A two-arm teleoperation master stands on this post. All heights are measured down from its top end.

- The top slides 49 mm into a socket with an opening of 40.4 x 14.4 mm.
- One M5 screw enters from the rear, 28 mm down. It pulls on a nut plate 12 wide, 14 high and 6 thick, which lies inside the post against the rear wall.
- A stand's clamp grips the post anywhere below the socket and takes 40 x 14 mm.
- The master's hands hang to 651 mm. The foot must be at least 40 mm lower, including a 3 mm end cap.
- Worst case, clamped at the foot: 27 N m bending the post forwards or backwards, and 18 N m twisting it.
- The whole master has a tight mass limit. Indoor use, 200 a year.

Clamp and socket fix the outside at 40 x 14 mm, and the nut needs a hollow inside. A closed tube suits both loads, so I use an extruded 6063-T6 section with 1 mm walls, sawn to 697 mm. With the cap, the foot is 700 mm down, 49 mm below the hands.

The section modulus across the thin direction is about 470 mm³, so 27 N m gives 57 MPa. The tube encloses about 480 mm², so 18 N m gives 18,000 / (2 x 480 x 1) = 19 MPa in shear. Both are low for this alloy, and a thicker wall would only add to the 200 g.

Two shallow grooves run along the front. The only drilled feature is a 5.5 mm hole through the rear wall for the M5 screw. The front wall stays whole. Paint finishes the outside.

The model, in CadQuery:

```python
"""Post. z runs up from its lower end, where the end cap sits; the top end is at z = 697."""

import cadquery as cq

SHOULDER_Z = 707  # the master's shoulder, above the end cap's foot; POST_TOP and POST_SCREW_Z count from it
CLEAR = {2: 2.2, 2.5: 2.8, 3: 3.4, 5: 5.5}
POST_WIDE = 40
POST_DEEP = 14
POST_WALL = 1
POST_TOP = -7
POST_GROOVE_X, POST_GROOVE_MOUTH, POST_GROOVE_FLOOR, POST_GROOVE_DEEP = 10, 9, 6, 2
POST_SCREW_Z = -35
PLUG_T = 3


def post_outline():
    """The post's extruded section, with two grooves along its front."""
    mouth, floor = -POST_DEEP / 2, POST_GROOVE_DEEP - POST_DEEP / 2
    points = [(-POST_WIDE / 2, mouth)]
    for x in (-POST_GROOVE_X, POST_GROOVE_X):
        points += [
            (x - POST_GROOVE_MOUTH / 2, mouth),
            (x - POST_GROOVE_FLOOR / 2, floor),
            (x + POST_GROOVE_FLOOR / 2, floor),
            (x + POST_GROOVE_MOUTH / 2, mouth),
        ]
    points += [
        (POST_WIDE / 2, mouth),
        (POST_WIDE / 2, POST_DEEP / 2),
        (-POST_WIDE / 2, POST_DEEP / 2),
    ]
    return (
        cq.Sketch()
        .polygon(points + points[:1])
        .vertices()
        .fillet(1.8)
        .reset()
        .wires()
        .offset(-POST_WALL, mode="s")
        .reset()
    )


POST_LONG = SHOULDER_Z + POST_TOP - PLUG_T
POST_HOLE = SHOULDER_Z + POST_SCREW_Z - PLUG_T


def make_post():
    post = cq.Workplane("XY").placeSketch(post_outline()).extrude(POST_LONG)
    # screw hole through the back wall only
    screw = (
        cq.Workplane("XZ")
        .center(0, POST_HOLE)
        .circle(CLEAR[5] / 2)
        .extrude(-POST_DEEP)
    )
    return post.cut(screw)


result = make_post()
```
